Lower half of a pluggable optical module's housing; 200,000 a year. Datum: plug tip x=0, underside z=0, centreline y=0; mm.
- Cage: takes a plug 18.35 wide; latch shoulders x=33.8, 125 N. Ahead of x=7.5 only a lip under the board, 13.7 wide, 0.65 thick, from x=2.2. Conductive, 0–70 °C.
- Upper half: seam z=3.25; Ø3.2 spigots reach z=2.1 at x=28.5/66.5, y=±6.2; M2 countersunk screws from below.
- Board: 1 thick, underside z=2.25, 16.4 wide; 7.4 wide over x=26–31, then 12.6 until x=48, where plugging force lands.
- Soft thermal pad, 6x7x1, centred x=35, squeezed to 0.75.
- Label, 16x13x0.1, centred x=17, sunk into the underside.
- Release arms: 0.38 thick, flush with the sides, lower edge z=1.35, dipping 1.1 inward ahead of x=43; tongues x=35–38 reach z=0.75. Stop their 2.5 rearward stroke at x=51.3, 15 N each.
- Spring troughs hang to z=1.35, x=53–63.2, |y|=6–8.5.
- Cable anchor: neck 4.9x4 at x=62.5, z=4.5, flanges 1.7 apart, the front one 7.4 wide with 0.3 rounds; 90 N rearward. Fibre guide alike at x=55, unloaded.
- Boot, axis z=4.5: head 7.4x7, x=64.4–70.7; neck 6.1 square through the rear wall, Ø6 behind x=72.

The latch load, shielding and volume point to a zinc die casting, plated with copper and nickel. All rooms open toward the seam, so they draw without slides.

The board drops into a seat 1 mm deep with 0.1 mm of play round it. Only the seat's end at x=48 has none, so it takes the plugging force. A pedestal rises to z=1.5 under the chips and leaves the pad its 0.75 mm.

Blocks at x=51.3 stop the arms. They are 1.5 mm long, so 15 N shears them at only about 5 MPa. Grooves 0.6 mm deep in the rails take the tongues and keep the arms from spreading.

A 1.4 mm rib, notched for the anchor's neck, stands between its flanges. If this rib alone carries 90 N, it bears on about 2 x 0.6 x 0.75 mm, or 100 MPa, under half of zinc's yield. The floor is 0.8 mm thick, or 0.65 mm over a shallow recess in the underside. Behind x=61.2 the underside drops by 1.5 mm.

The model, in CadQuery:

```python
"""Lower shell."""

import cadquery as cq

HALF = 18.35 / 2
LENGTH = 72
STOP_FACE = 4.2
SHOULDER = STOP_FACE + 29.6
NOSE_WALL = 7.5
LIP_X, LIP_HALF, LIP_T = 2.2, 13.7 / 2, 0.65
LIP_LEAD, LIP_RISE = 1, 0.5  # lifts the plug over the cage's floor
DROP, DROP_X = 1.5, 61.2
CARD_X, CARD_HALF, CARD_T, CARD_Z = STOP_FACE - 2.5, 16.4 / 2, 1, 2.25
NECK, NECK_HALF, TAIL_X, TAIL_HALF = (26, 31), 3.7, 48, 6.3  # notches for the front screw bosses, and the tail
DRAFT, CORE_DRAFT, PLAY, GAP, CORNER, FILLET, EDGE = 1, 3, 0.1, 0.2, 0.7, 0.35, 0.3
SEAM = CARD_Z + CARD_T
RAIL_LOW = 1.2
RECESS = 8.6
POCKET = 7.6
WALL = 1.2
LEDGE = 0.5
FLOOR = 0.8
ROOM_HALF = 4.35
RIB_T, ORGANIZER_X, ANCHOR_X, NOTCH_W, NOTCH_H = 1.4, 55, 62.5, 5, 4
SCREWS = [(x, y) for x in (sum(NECK) / 2, 66.5) for y in (-6.2, 6.2)]
SCREW_D = 2
HEAD_D = 4.48
HEAD_Z = 0.1
SPIGOT_D = 3.2
SPIGOT_Z = 2.1
LABEL_X = 17
LABEL_L = 16
LABEL_W = 13
LABEL_RECESS = 0.15
PATCH_R = 0.8
SOFT_GAP = 0.75
PAD_X, PAD_L, PAD_W, PAD_Z = 35, 6, 7, CARD_Z - SOFT_GAP  # under the chips
SHEET = 0.38
RAIL_PLAY = 0.15
STROKE = 2.5
DIP = 1.1
DIP_END = 43
TONGUE_X = (35, 38)
TONGUE_H = 0.6
BLOCK_X = 51.3
HOOK_X = 53
TROUGH_Y = 6
TROUGH_WALL = 0.8
SPRING_L = 9
SPRING_X = HOOK_X + SHEET
SPRING_END = SPRING_X + SPRING_L
CABLE_Z = 4.5
BOOT_D = 6
TOE = LIP_X + LIP_LEAD


def plan(corners, radius=0):
    """A face that is symmetric about the module's axis, from its corners on one side."""
    points = [(x, -y) for x, y in corners] + corners[::-1]
    face = cq.Sketch().polygon(points + points[:1])
    if radius:
        face = face.vertices().fillet(radius).reset()
    return face


def bay(x0, x1, half, radius=0):
    return plan([(x0, half), (x1, half)], radius)


def sides(x0, x1, inner, outer):
    """Two rectangles, one on each side of the axis."""
    x, y = (x0 + x1) / 2, (inner + outer) / 2
    return cq.Sketch().push([(x, -y), (x, y)]).rect(x1 - x0, outer - inner).reset()


def draw(face, z0, z1, draft=0, radius=0):
    """Extrudes a plan face from z0 to z1 as a solid of its own, narrowing by the draft, with a radius round its far end."""
    base = cq.Plane(origin=(0, 0, z0), xDir=(1, 0, 0), normal=(0, 0, z1 - z0))
    prism = cq.Workplane(base).placeSketch(face).extrude(abs(z1 - z0), combine=False, taper=draft)
    if radius:
        prism = prism.faces(">Z" if z1 > z0 else "<Z").edges().fillet(radius)
    return prism


def walls(pocket_end):
    """The outline from the rails up to the seam, in three faces: latch shoulders with a chamfer for the lifted flap, the pockets behind them, and the arms' recesses."""
    front = plan([(NOSE_WALL, HALF - EDGE), (NOSE_WALL + EDGE, HALF), (SHOULDER - EDGE, HALF), (SHOULDER, HALF - EDGE)])
    middle = bay(NOSE_WALL + WALL, LENGTH - WALL, POCKET)
    rear = bay(pocket_end, LENGTH, RECESS)
    return front, middle, rear


# underside and rear drop
shell = draw(plan([(NOSE_WALL, HALF - EDGE), (NOSE_WALL + EDGE, HALF), (LENGTH, HALF)]), RAIL_LOW, -DROP, DRAFT)
shell = shell.cut(
    cq.Workplane("XZ")
    .polyline([(0, 0), (0, -DROP), (DROP_X + DROP, -DROP), (DROP_X, 0)])
    .close()
    .extrude(HALF, both=True)
)
shell = (
    shell.edges()
    .filter(lambda e: abs(e.Center().y) > HALF - PLAY and e.BoundingBox().zmax < PLAY)
    .fillet(EDGE)
)

# bottom lip
shell = shell.union(draw(bay(LIP_X, NOSE_WALL + WALL, LIP_HALF, EDGE), LIP_T, 0))
# its lead-in
shell = shell.cut(
    cq.Workplane("XZ").polyline([(LIP_X, 0), (TOE, 0), (LIP_X, LIP_RISE)]).close().extrude(HALF, both=True)
)

for face in walls(DIP_END + STROKE + GAP):
    shell = shell.union(draw(face, RAIL_LOW, SEAM, DRAFT))
shell = shell.union(draw(bay(BLOCK_X, HOOK_X, HALF), RAIL_LOW, SEAM))  # the slider's stop blocks

# grooves for the slider's tongues
shell = shell.cut(
    draw(sides(TONGUE_X[0] - GAP, TONGUE_X[1] + STROKE + GAP, POCKET, HALF - DIP + RAIL_PLAY), RAIL_LOW, RAIL_LOW - TONGUE_H)
)

# rooms
front, neck = CARD_HALF - LEDGE, NECK_HALF + PLAY
boss, stop, ledge = NECK[1] - PLAY, TAIL_X - LEDGE, TAIL_HALF - LEDGE
for room in (
    plan([(NOSE_WALL + WALL, front), (NECK[0] + PLAY, front), (NECK[0] + PLAY, neck), (boss, neck), (boss, ledge),
          (stop, ledge), (stop, ROOM_HALF), (ORGANIZER_X - RIB_T / 2, ROOM_HALF)], CORNER),
    bay(ORGANIZER_X + RIB_T / 2, ANCHOR_X - RIB_T / 2, ROOM_HALF, CORNER),
    bay(ANCHOR_X + RIB_T / 2, LENGTH - WALL, neck + PLAY, CORNER),
):
    shell = shell.cut(draw(room, SEAM, FLOOR, CORE_DRAFT, FILLET))

# the notches in the ribs and rear wall, and a relief under the board, clear of its tracks
shell = (
    shell
    .cut(draw(bay(ORGANIZER_X - RIB_T, ANCHOR_X + RIB_T, NOTCH_W / 2 + PLAY), SEAM, CABLE_Z - NOTCH_H / 2, DRAFT))
    .cut(draw(bay(LENGTH - 2 * WALL, LENGTH + WALL, BOOT_D / 2 + PLAY), SEAM, CABLE_Z - BOOT_D / 2, DRAFT))
    .cut(draw(bay(NOSE_WALL - WALL, NOSE_WALL + 2 * WALL, front - CORNER), SEAM, CARD_Z - GAP))
)

# the board's seat, whose rear end takes the mating force
seat = draw(
    plan([(CARD_X, CARD_HALF + PLAY), (NECK[0] + PLAY, CARD_HALF + PLAY), (NECK[0] + PLAY, neck),
          (boss, neck), (boss, TAIL_HALF + PLAY), (TAIL_X + PLAY, TAIL_HALF + PLAY)]),
    SEAM, CARD_Z,
)
seat = seat.edges("|Z").filter(lambda e: abs(e.Center().y) < NECK_HALF + GAP).fillet(CORNER)
seat = (
    seat.edges("|Z")
    .filter(lambda e: e.Center().x > NOSE_WALL and abs(e.Center().y) > TAIL_HALF)
    .fillet(CORNER + 2 * PLAY)
)
shell = shell.cut(seat.intersect(draw(bay(0, TAIL_X, HALF), SEAM, CARD_Z)))

# pedestal under the dies
shell = shell.union(
    draw(bay(PAD_X - PAD_L / 2 - GAP, PAD_X + PAD_L / 2 + GAP, PAD_W / 2 + GAP, CORNER), FLOOR, PAD_Z, CORE_DRAFT)
)
# room for the spring troughs
shell = shell.cut(draw(sides(HOOK_X - GAP, SPRING_END + TROUGH_WALL + GAP, TROUGH_Y - GAP, HALF), SEAM, RAIL_LOW))
shell = shell.cut(
    draw(bay(LABEL_X - LABEL_L / 2 - GAP, LABEL_X + LABEL_L / 2 + GAP, LABEL_W / 2 + GAP, PATCH_R), 0, LABEL_RECESS)
)

# countersinks
head_r, screw_r = HEAD_D / 2 + PLAY, SCREW_D / 2 + GAP
countersink = (
    cq.Workplane("XZ", origin=(0, 0, HEAD_Z - PLAY))
    .polyline([(0, -DROP), (HEAD_D / 2 + GAP, -DROP), (head_r, 0), (screw_r, head_r - screw_r), (screw_r, SEAM), (0, SEAM)])
    .close()
    .revolve(360, (0, 0, 0), (0, 1, 0))
)
for x, y in SCREWS:
    shell = shell.cut(countersink.translate((x, y, 0)))

# seats for the spigots
shell = shell.cut(
    cq.Workplane("XY", origin=(0, 0, SEAM))
    .pushPoints(SCREWS)
    .circle(SPIGOT_D / 2 + PLAY)
    .extrude(-(SEAM - SPIGOT_Z + PLAY))
)

result = shell
```
